This half of the housing closes the working chamber of a pneumatic swivel drive at the end away from its output. Measure from the joint plane and the shaft axis.

- Vane: sweeps a radius of 41.5 mm to a depth of 16.5, on a hub of 13.5 mm radius. Its rubber edge can follow a tapered wall. The chamber ends 12 mm from the axis on the foot's side.
- Barrier: stands there between the hub and 22.9 mm off the axis, widens from 9.1 to 11.4 mm at the joint, and wants 0.1 mm of play all round. It is moulded, and can taper with its pocket towards the floor.
- Bearing: 17 x 30 x 7, its inner face 21 mm deep, with a 17 x 1.5 O-ring on the shaft before it.
- Foot: flat face 28 mm from the axis, air at 13.5 mm either side and 9 deep. Its M5 screws come at 26 mm either side and 13 deep, and at 55 and 4.6; its 4 mm dowels at 47.5 and 4.6.
- Other half: two spigots, 8.5 mm across and 6.4 long with M5 threads, enter this one 55 mm either side of the axis and 7.5 mm towards the foot.
- Stops swing underneath: outside a radius of 19.4 mm, stay within 20.7 mm of the joint. A scale on a drum of 41 mm radius turns with them, and is read against this half on the side away from the foot.

Air at 8 bar parts the halves with 3 kN; the bearing carries 1.2 kN. We need 10,000 a year.

The chamber, barrier pocket and bearing boss make this a casting, and 10,000 a year pay for a die. I choose zinc, with pockets cored from both sides to keep the walls even.

Since the vane's edge and the barrier can follow a taper, chamber and pocket stay as cast with 2 degrees of draft; the barrier needs the same 2 degrees to keep its play down to the floor. The floor is 4 mm thick, which puts the underside 20.5 mm from the joint, inside the limit. Joint face and foot face carry 0.5 mm of stock for milling. Bearing seat, shaft bore and O-ring groove are cut in one set-up, so they run true to each other.

The 3 kN act mostly on the half round, far from the foot. Six M3 screws therefore stand round the rim at a radius of 46.2 mm, and four M5 screws hold the straight side. A groove of 1.5 x 1.2 mm round the chamber takes the joint seal. Two 4 mm passages lead the air through the end wall, one on each side of the barrier.

The model, in FreeCAD:

```python
"""Rear shell, drawn upside down: joint face at z = 0, underside up, shaft axis on z, foot face towards +y."""

import math
import FreeCAD as App
import Part
from FreeCAD import Vector

BODY_R = 49.5
BODY_BACK = 28  # the straight side, inside the foot
REAR_BAND = 9.6
REAR_H, REAR_FLAT_R, REAR_BOSS_D, REAR_ROOT_R = 20.5, 31.5, 36, 1.5
EAR_X, EAR_Y, EAR_SLANT = 61.5, 2.3, 24
EAR_DROP, EAR_EDGE_R, EAR_CORNER_R = 0.4, 1.3, 2
LEDGE_W, LEDGE_H = 0.5, 3  # along the outer side of each rear ear
DRAFT_OUT, DRAFT_IN, DRAFT_PIN = 1.2, 2, 2
STOCK = 0.5  # on the machined faces of the casting
LEAD_IN, SMALL_LEAD_IN = 0.4, 0.3
PRESS = 0.02  # interference of the dowels, which are shut in as well
INDEX_W, INDEX_R = 1.2, 41.5  # the rib under the crown that the scale is read against
CHAMBER_R, CHAMBER_CORNER_R = 41.5, 7
REAR_DEPTH = 16.5
CHAMBER_END, END_WALL_R = 12, 2  # end walls and their fillet
HUB_ROOM_R = 14.2
POCKET_MOUTH, POCKET_BACK, POCKET_Y = 4.3, 5.8, 23  # dovetail for the barrier, half widths
GROOVE_OFFSET, GROOVE_W, GROOVE_H, GROOVE_BEND_R = 1.5, 1.5, 1.2, 2  # joint seal
PORT_X, PORT_DROP, PASSAGE_D, PASSAGE_CORE_D = 13.5, 9, 4, 3.7
CORE_R, CORE_FLOOR_R = 1.5, 0.5  # pockets cored from the joint face to keep the walls even: x0, x1, y0, y1, depth
REAR_POCKETS = [(9.3, 16.8, 15.8, 25.5, 4.8), (24, 29.5, 15.5, 25.5, 8), (41, 50.8, 15.3, 20, 7), (44, 50.8, 13.4, 19, 6.9),
                (44.6, 47.8, -5, 11, 10.5)]
UNDER_POCKETS = [(8.5, 21.5, 17, 25.5, 7), (36, 53, 15.5, 25, 10.5)]  # cored from the rear shell's underside
RIM_POCKET_L, RIM_POCKET_W = 14, 3.2  # between the rim screws
REAR_RIM_POCKET = 10
M5 = 5
M5_CORE = 4.2
M5_CLEAR = 5.5
M5_HEAD_ROOM = 9.5
M5_CAST_CORE = 3.7
M3_CLOSE = 3.2
M3_HEAD_ROOM = 6.2
DRILL_POINT = 140
RIM_SCREWS = 6
RIM_SCREW_R = 46.2
RIM_SCREW_GRIP = 10
RIM_CORE_DEPTH = 5
BAR_SCREW_AT = (35.5, 20.5)
BAR_SCREW_GRIP = 7
EAR_SCREW_AT = (55, 7.5)
SPIGOT_H = 6.4
SPIGOT_ROOM_D = 9
SPIGOT_GAP = 0.1
OUTER_SCREW_AT, INNER_SCREW_AT = (55, 4.6), (26, 13)  # the foot's screws, in the ears and beside the ports: x, and drop from the joint face
FOOT_THREAD = 10.5
FOOT_DRILL = 12
DOWEL_AT = (20.5, 20.5)
DOWEL_D = 4
DOWEL_HOLE = 5.5
DOWEL_CORE = 10.5
FOOT_DOWEL_AT = (47.5, OUTER_SCREW_AT[1])  # these locate the foot and take the stop blows in shear
FOOT_FRONT = 20.5
REAR_BEARING = (17, 30, 7, 21.2, 26.4)
SEAT_FIT, RING_RELIEF = 0.01, 0.3  # the seat is K7, and its shoulder clears the inner ring
REAR_SHOULDER = 21
GLAND_W, GLAND_DEPTH, GLAND_GAP = 2, 1.34, 0.2  # rotary gland: the O-ring stands unstretched in the shell, squeezed by a tenth
REAR_JOURNAL_D = REAR_BEARING[0] - 0.02
ORIGIN, X_AXIS, Z_AXIS = Vector(0, 0, 0), Vector(1, 0, 0), Vector(0, 0, 1)


def tan(degrees):
    return math.tan(math.radians(degrees))


def polar(r, degrees):
    return r * math.cos(math.radians(degrees)), r * math.sin(math.radians(degrees))


def both_sides(x, y, z=0):
    return [Vector(x, y, z), Vector(-x, y, z)]


def copies(shape, places):
    return [shape.translated(place) for place in places]


def outline(arcs, z=0):
    """A closed wire of (x, y, radius, start angle, end angle) arcs, joined by straight lines."""
    points = [[Vector(x, y, z) + Vector(*polar(r, a), 0) for a in (start, (start + end) / 2, end)]
              for x, y, r, start, end in arcs]
    edges = []
    for i, arc in enumerate(arcs):
        if arc[2] > 0:
            edges.append(Part.Arc(*points[i]).toShape())
        here, there = points[i][2], points[(i + 1) % len(arcs)][0]
        if here.distanceToPoint(there) > 1e-6:
            edges.append(Part.LineSegment(here, there).toShape())
    return Part.Wire(edges)


def rounded(corners, z=0, inset=0):
    """A convex polygon of anticlockwise (x, y, corner radius) points, with its sides moved in by the inset."""
    arcs = []
    for i, (x, y, r) in enumerate(corners):
        before, after = corners[i - 1], corners[(i + 1) % len(corners)]
        start = math.degrees(math.atan2(y - before[1], x - before[0])) - 90
        end = math.degrees(math.atan2(after[1] - y, after[0] - x)) - 90
        turn = (end - start) % 360
        reach = r or inset
        dx, dy = polar(reach / math.cos(math.radians(turn / 2)), start + turn / 2)
        arcs.append((x - dx, y - dy, reach - inset, start, start + turn))
    return outline(arcs, z)


def rectangle(long, wide, r):
    x, y = long / 2, wide / 2
    return [(-x, -y, r), (x, -y, r), (x, y, r), (-x, y, r)]


def tapered(corners, z0, z1, draft):
    """A prism on a rounded polygon that narrows towards z1."""
    return Part.makeLoft([rounded(corners, z0), rounded(corners, z1, (z1 - z0) * tan(draft))], True, True)


def tapered_slot(long, r0, r1, z0, z1):
    """A slot along x, long between its centres, with end radius r0 at z0 and r1 at z1."""
    wires = [outline([(long / 2, 0, r, -90, 90), (-long / 2, 0, r, 90, 270)], z) for r, z in ((r0, z0), (r1, z1))]
    return Part.makeLoft(wires, True, True)


def turned(*points):
    """A solid of revolution about z from (radius, height) corners."""
    corners = [Vector(r, 0, z) for r, z in points]
    return Part.Face(Part.makePolygon(corners + corners[:1])).revolve(ORIGIN, Z_AXIS, 360)


def drafted(d, z0, z1, draft=DRAFT_PIN):
    """A core pin or boss, d across at z0, that narrows towards z1."""
    height = abs(z1 - z0)
    return Part.makeCone(d / 2, d / 2 - height * tan(draft), height, Vector(0, 0, z0), Vector(0, 0, z1 - z0))


def core_pin(d, z0, z1, draft=DRAFT_PIN):
    """A blind cored hole, rounded at its floor."""
    pin = drafted(d, z0, z1, draft)
    return pin.makeFillet(CORE_FLOOR_R, [e for e in pin.Edges if abs(e.CenterOfMass.z - z1) < 0.01])


def drilled(d, depth, thread=None, thread_depth=0, point=DRILL_POINT, lead=SMALL_LEAD_IN):
    """A blind hole from z = 0 upward, with a lead-in, and its thread at the major diameter."""
    r = (thread or d) / 2
    mouth = [(r + lead, 0), (r, lead)] if lead else [(r, 0)]
    step = [(r, thread_depth), (d / 2, thread_depth)] if thread else []
    return turned((0, 0), *mouth, *step, (d / 2, depth), (0, depth + d / 2 * tan(90 - point / 2)))


def shell_section(high, band, flat_r, stock=0):
    """Half the cross section of a shell."""
    crease = (BODY_R - band * tan(DRAFT_OUT), band)
    wide, drop = crease[0] - flat_r, high - band
    r = (wide ** 2 + drop ** 2) / (2 * drop)  # the crown runs tangent into the flat
    end = math.degrees(math.atan2(r - drop, wide))
    dx, dz = polar(r, (90 + end) / 2)
    corners = [(flat_r, high), (0, high), (0, -stock), (BODY_R + stock * tan(DRAFT_OUT), -stock), crease]
    points = [Vector(x, 0, z) for x, z in corners]
    crown = Part.Arc(points[-1], Vector(flat_r + dx, 0, high - r + dz), points[0]).toShape()
    return Part.Face(Part.Wire(Part.makePolygon(points).Edges + [crown]))


def shell_skin(high, band, flat_r, boss_d, root_r, boss_top):
    """Half-round dome, straight side, two ears and the bearing boss."""
    section = shell_section(high, band, flat_r, STOCK)
    long = BODY_BACK + 3
    root = (flat_r, EAR_Y - (EAR_X - flat_r) * tan(EAR_SLANT))
    plan = [(-EAR_X, long, 0), (-EAR_X, EAR_Y, EAR_CORNER_R), (-root[0], root[1], 0),
            (root[0], root[1], 0), (EAR_X, EAR_Y, EAR_CORNER_R), (EAR_X, long, 0)]
    ear_top = band - EAR_DROP
    ears = tapered(plan, -STOCK, ear_top, DRAFT_OUT)
    ears = ears.makeFillet(EAR_EDGE_R, [e for e in ears.Edges
                                        if abs(e.CenterOfMass.z - ear_top) < 0.01 and e.CenterOfMass.y < long - 1])
    dome = section.revolve(ORIGIN, Vector(0, 0, -1), 180)
    side = section.extrude(Vector(0, long, 0))
    skin = dome.multiFuse([side, side.mirror(ORIGIN, X_AXIS), ears, drafted(boss_d, high, boss_top, DRAFT_OUT)])
    skin = skin.removeSplitter()
    rounds = [e for e in skin.Edges if abs(e.CenterOfMass.z - high) < 0.1
              and isinstance(e.Curve, Part.Circle) and abs(2 * e.Curve.Radius - boss_d) < 1]
    skin = skin.makeFillet(root_r, rounds)
    return skin.makeFillet(LEAD_IN, [e for e in skin.Edges if abs(e.CenterOfMass.z - boss_top) < 0.01])


def barrier_pocket(depth):
    plan = [(-POCKET_MOUTH, CHAMBER_END - 2, 0), (POCKET_MOUTH, CHAMBER_END - 2, 0),
            (POCKET_BACK, POCKET_Y, 1.5), (-POCKET_BACK, POCKET_Y, 1.5)]
    return tapered(plan, 0, depth, DRAFT_IN)


def chamber(depth):
    """The room that the vane sweeps in one shell, with the pocket for the barrier."""
    x, front, top = -1.5 * CHAMBER_R, CHAMBER_END - 2 * CHAMBER_R, depth + 1
    side = Part.makePolygon([Vector(x, front, 0), Vector(x, CHAMBER_END, 0), Vector(x, CHAMBER_END - top * tan(DRAFT_IN), top),
                             Vector(x, front, top), Vector(x, front, 0)])
    ends = Part.Face(side).extrude(Vector(3 * CHAMBER_R, 0, 0))
    section = Part.Face(rounded([(0, 0, 0), (CHAMBER_R, 0, 0), (CHAMBER_R - depth * tan(DRAFT_IN), depth, CHAMBER_CORNER_R),
                                 (0, depth, 0)]))
    room = section.rotated(ORIGIN, X_AXIS, 90).revolve(ORIGIN, Z_AXIS, 360).common(ends)
    wall = max(room.Faces, key=lambda f: f.CenterOfMass.y)
    room = room.makeFillet(END_WALL_R, [e for e in wall.Edges if e.CenterOfMass.z > 0.1])
    room = room.multiFuse([barrier_pocket(depth), drafted(2 * HUB_ROOM_R, 0, depth, DRAFT_IN)]).removeSplitter()
    mouth = [f.extrude(Vector(0, 0, -STOCK)) for f in room.Faces if abs(f.CenterOfMass.z) < 0.001]
    return room.multiFuse(mouth).removeSplitter()


def joint_seal_line(out=0):
    """The area inside the middle line of the joint seal, or inside a line that far out from it."""
    r, bend = CHAMBER_R + GROOVE_OFFSET, GROOVE_BEND_R
    end, half, back = CHAMBER_END + GROOVE_OFFSET, POCKET_BACK + GROOVE_OFFSET, POCKET_Y + GROOVE_OFFSET
    y = end - bend
    x = math.sqrt((r - bend) ** 2 - y ** 2)
    a = math.degrees(math.atan2(y, x))
    return Part.Face(outline([
        (0, 0, r + out, 180 - a, 360 + a),
        (x, y, bend + out, a, 90),
        (half + bend, end + bend, bend - out, 270, 180),
        (half - bend, back - bend, bend + out, 0, 90),
        (bend - half, back - bend, bend + out, 90, 180),
        (-half - bend, end + bend, bend - out, 0, -90),
        (-x, y, bend + out, 90, 180 - a),
    ]))


def joint_seal_band(width):
    return joint_seal_line(width / 2).cut(joint_seal_line(-width / 2))


def pocket_core(long, wide, deep):
    core = tapered(rectangle(long, wide, CORE_R), 0, deep, DRAFT_IN)
    return core.makeFillet(CORE_FLOOR_R, [e for e in core.Edges if abs(e.CenterOfMass.z - deep) < 0.01])


def rim_angles(between=False):
    """Where the rim screws stand on the half round, or the pockets between them."""
    step = 180 / RIM_SCREWS
    return [180 + step * (k + 1 if between else k + 0.5) for k in range(RIM_SCREWS - between)]


def rim_screw_places():
    return [Vector(*polar(RIM_SCREW_R, angle), 0) for angle in rim_angles()]


def shell_casting(skin, depth, bearing, shoulder, pockets, rim_pocket):
    """The skin with its chamber, cored bearing seat, lightening pockets and dowel leads."""
    bore, seat_d, seat_h, *_ = bearing
    casting = skin.cut(chamber(depth))
    casting = casting.cut(drafted(seat_d - STOCK, shoulder + seat_h, shoulder + STOCK))
    casting = casting.cut(drafted(bore - STOCK, shoulder + STOCK, depth, 2 * DRAFT_PIN))
    for x0, x1, y0, y1, deep in pockets:
        core = pocket_core(x1 - x0, y1 - y0, deep + STOCK)
        casting = casting.cut(copies(core, both_sides((x0 + x1) / 2, (y0 + y1) / 2, -STOCK)))
    core = pocket_core(RIM_POCKET_W, RIM_POCKET_L, rim_pocket + STOCK).translated(Vector(RIM_SCREW_R, 0, -STOCK))
    casting = casting.cut([core.rotated(ORIGIN, Z_AXIS, angle) for angle in rim_angles(between=True)])
    casting = casting.cut(copies(core_pin(DOWEL_D - 0.6, -STOCK, DOWEL_CORE), both_sides(*DOWEL_AT)))
    return casting.removeSplitter()


def gland_middle(depth, shoulder):
    return (depth + shoulder - RING_RELIEF) / 2


def relief_d(bearing):
    """The shoulder is relieved to half way between the bearing's rings."""
    return (bearing[3] + bearing[4]) / 2


def bearing_bore(depth, bearing, shoulder, shaft_d):
    """Bearing seat with its lead-in, and the bore round the shaft with the groove for its O-ring."""
    top, seat, relief = shoulder + bearing[2], (bearing[1] - SEAT_FIT) / 2, relief_d(bearing) / 2
    bore, gland, z = shaft_d / 2 + GLAND_GAP, shaft_d / 2 + GLAND_DEPTH, gland_middle(depth, shoulder)
    return turned((0, depth), (bore + SMALL_LEAD_IN, depth), (bore, depth + SMALL_LEAD_IN), (bore, z - GLAND_W / 2), (gland, z - GLAND_W / 2),
                  (gland, z + GLAND_W / 2), (bore, z + GLAND_W / 2), (bore, shoulder - RING_RELIEF), (relief, shoulder - RING_RELIEF),
                  (relief, shoulder), (seat, shoulder), (seat, top - LEAD_IN), (seat + LEAD_IN, top), (0, top))


def from_back(hole, x, z):
    """Places a hole that goes into the straight side."""
    return copies(hole.rotated(ORIGIN, X_AXIS, 90), both_sides(x, BODY_BACK, z))


def foot_screws(hole):
    return from_back(hole, *OUTER_SCREW_AT) + from_back(hole, *INNER_SCREW_AT)


def rear_casting():
    skin = shell_skin(REAR_H, REAR_BAND, REAR_FLAT_R, REAR_BOSS_D, REAR_ROOT_R, REAR_SHOULDER + REAR_BEARING[2])
    casting = shell_casting(skin, REAR_DEPTH, REAR_BEARING, REAR_SHOULDER, REAR_POCKETS, REAR_RIM_POCKET)
    casting = casting.common(Part.makeBox(200, 100 + BODY_BACK + STOCK, 100, Vector(-100, -100, -50)))
    ledge_l = FOOT_FRONT - EAR_Y - 1
    ledge = tapered(rectangle(4, ledge_l, 1.5), -STOCK, LEDGE_H, DRAFT_OUT)
    ledges = copies(ledge, both_sides(EAR_X + LEDGE_W - 2, EAR_Y + 0.3 + ledge_l / 2))
    index = tapered_slot(INDEX_R - REAR_FLAT_R - 1 - INDEX_W, INDEX_W / 2 + 3.2 * tan(2 * DRAFT_PIN), INDEX_W / 2, REAR_H - 3.2, REAR_H)
    index = index.rotated(ORIGIN, Z_AXIS, 90).translated(Vector(0, -(REAR_FLAT_R + INDEX_R + 1) / 2, 0))
    casting = casting.multiFuse(ledges + [index]).removeSplitter()
    for x0, x1, y0, y1, deep in UNDER_POCKETS:
        core = pocket_core(x1 - x0, y1 - y0, deep).rotated(ORIGIN, X_AXIS, 180)
        casting = casting.cut(copies(core, both_sides((x0 + x1) / 2, (y0 + y1) / 2, REAR_H)))
    casting = casting.cut(copies(core_pin(SPIGOT_ROOM_D - STOCK, -STOCK, SPIGOT_H - STOCK, 1.5 * DRAFT_PIN), both_sides(*EAR_SCREW_AT)))
    casting = casting.cut(copies(core_pin(M5_HEAD_ROOM + 2 * STOCK, REAR_H, BAR_SCREW_GRIP), both_sides(*BAR_SCREW_AT)))
    casting = casting.cut(copies(core_pin(M5_CLEAR - STOCK, -STOCK, BAR_SCREW_GRIP - 1.5), both_sides(*BAR_SCREW_AT)))
    casting = casting.cut(copies(core_pin(M3_CLOSE - 0.4, -STOCK, RIM_CORE_DEPTH + 1), rim_screw_places()))
    # seats for the heads, open outward
    seat_r = M3_HEAD_ROOM / 2
    seat = tapered_slot(M3_HEAD_ROOM, seat_r, seat_r + (REAR_H - RIM_SCREW_GRIP) * tan(DRAFT_PIN), RIM_SCREW_GRIP, REAR_H)
    seat = seat.translated(Vector(RIM_SCREW_R + M3_HEAD_ROOM / 2, 0, 0))
    casting = casting.cut([seat.rotated(ORIGIN, Z_AXIS, angle) for angle in rim_angles()])
    casting = casting.cut(foot_screws(core_pin(M5_CAST_CORE, -STOCK, FOOT_DRILL - STOCK)))
    casting = casting.cut(from_back(core_pin(DOWEL_D - 0.6, -STOCK, DOWEL_HOLE - STOCK), *FOOT_DOWEL_AT))
    return casting.cut(from_back(drafted(PASSAGE_CORE_D, -STOCK, BODY_BACK - CHAMBER_END + 1, 1.5), PORT_X, PORT_DROP))


shell = rear_casting().common(Part.makeBox(200, 100 + BODY_BACK, 100, Vector(-100, -100, 0)))
shell = shell.cut(bearing_bore(REAR_DEPTH, REAR_BEARING, REAR_SHOULDER, REAR_JOURNAL_D))
shell = shell.cut(joint_seal_band(GROOVE_W).extrude(Vector(0, 0, GROOVE_H)))
shell = shell.cut(copies(drilled(SPIGOT_ROOM_D, SPIGOT_H + SPIGOT_GAP, point=180, lead=LEAD_IN), both_sides(*EAR_SCREW_AT)))
shell = shell.cut(copies(Part.makeCylinder(M5_CLEAR / 2, REAR_H), both_sides(*EAR_SCREW_AT) + both_sides(*BAR_SCREW_AT)))
shell = shell.cut(copies(Part.makeCylinder(M3_CLOSE / 2, REAR_H), rim_screw_places()))
dowel_hole = drilled(DOWEL_D - PRESS, DOWEL_HOLE, lead=LEAD_IN)
shell = shell.cut(copies(dowel_hole, both_sides(*DOWEL_AT)))
shell = shell.cut(from_back(dowel_hole, *FOOT_DOWEL_AT))
shell = shell.cut(foot_screws(drilled(M5_CORE, FOOT_DRILL, M5, FOOT_THREAD)))
# air passages, one to each side of the barrier
shell = shell.cut(from_back(Part.makeCylinder(PASSAGE_D / 2, BODY_BACK - CHAMBER_END + 1), PORT_X, PORT_DROP))

result = shell
Part.show(result)
```
